The supply conduit of a two-headed grinding tool ends in a swivelling ring, which must be held out from the tool plate so that the conduit can swing freely. The post stands on the face of a steel block, 80 mm wide, 66 mm high and 25 mm thick, with its axis 34 mm from the block's lower edge, where the block is tapped M12 right through. The swivel's flat foot, with a 13.5 mm bore, sits 280 mm from that face. The ring's centre is 30 mm further out and 130 mm to the side. The conduit pulls on it with up to 200 N in any direction while the tool turns. One per robot makes 40 a year.

A pull at the ring bends the post most at its foot and also twists it, so it is thick below and slim above. I turn it from C45 bar, supported by the tailstock.

The foot is 64 mm across, the largest that the 66 mm block carries at that axis. Against a pull of 200 N at up to 336 mm, 67 N m, an M12 stud needs about 9 kN to keep the foot's edge from lifting, and about 10 kN for friction of 0.12 under this wide foot to hold the twist of 26 N m. I ask for 20 kN, which takes about 72 N m on the post. A post that is round all over gives a spanner no hold for that, so I mill two flats on it, 22 mm across, from 225 to 240 mm above the foot, where the pull bends it with only 20 MPa.

From 25 to 110 mm the post tapers to 26 mm and then runs straight. At the end of the taper the pull has a lever of up to 239 mm: 48 N m, or 28 MPa.

Both ends are tapped M12, 24 mm deep for the stud and 26 mm for the swivel's screw, so nothing sticks out for the conduit to catch on.

CAD program (CadQuery, mm):

```python
"""Conduit post."""

import math
import cadquery as cq

PITCH = {12: 1.75}
TAP_DRILL = {12: 10.2}

POST_LENGTH = 280
SPANNER_FLATS = (22, 225, 240)  # size across, and from and to above the foot


def drill_depth(d, depth):
    """How deep the drill's full diameter goes in a blind hole."""
    return depth + 3 * PITCH[d]


def taps(d, depth):
    """A blind tapped hole, going down from the origin."""
    r, core, deep = d / 2, TAP_DRILL[d] / 2, drill_depth(d, depth)
    tip = deep + core / math.tan(math.radians(59))
    return (
        cq.Workplane("YZ")
        .polyline([(0, 0), (r, 0), (r, -depth), (core, -depth), (core, -deep), (0, -tip)])
        .close()
        .revolve(360, (0, 0), (0, 1))
    )


def post_contour():
    return [(31, 0), (32, 1), (32, 25), (13, 110), (13, POST_LENGTH - 1), (12, POST_LENGTH)]


post = (
    cq.Workplane("YZ")
    .polyline([(0, 0), *post_contour(), (0, POST_LENGTH)])
    .close()
    .revolve(360, (0, 0), (0, 1))
)

across, start, end = SPANNER_FLATS
flats = (
    cq.Workplane("XY", origin=(0, 0, start))
    .pushPoints([(-across, 0), (across, 0)])
    .rect(across, 2 * across)
    .extrude(end - start)
)

result = (
    post.cut(flats)
    .cut(taps(12, 24).rotate((0, 0, 0), (1, 0, 0), 180))
    .cut(taps(12, 26).translate((0, 0, POST_LENGTH)))
)
```
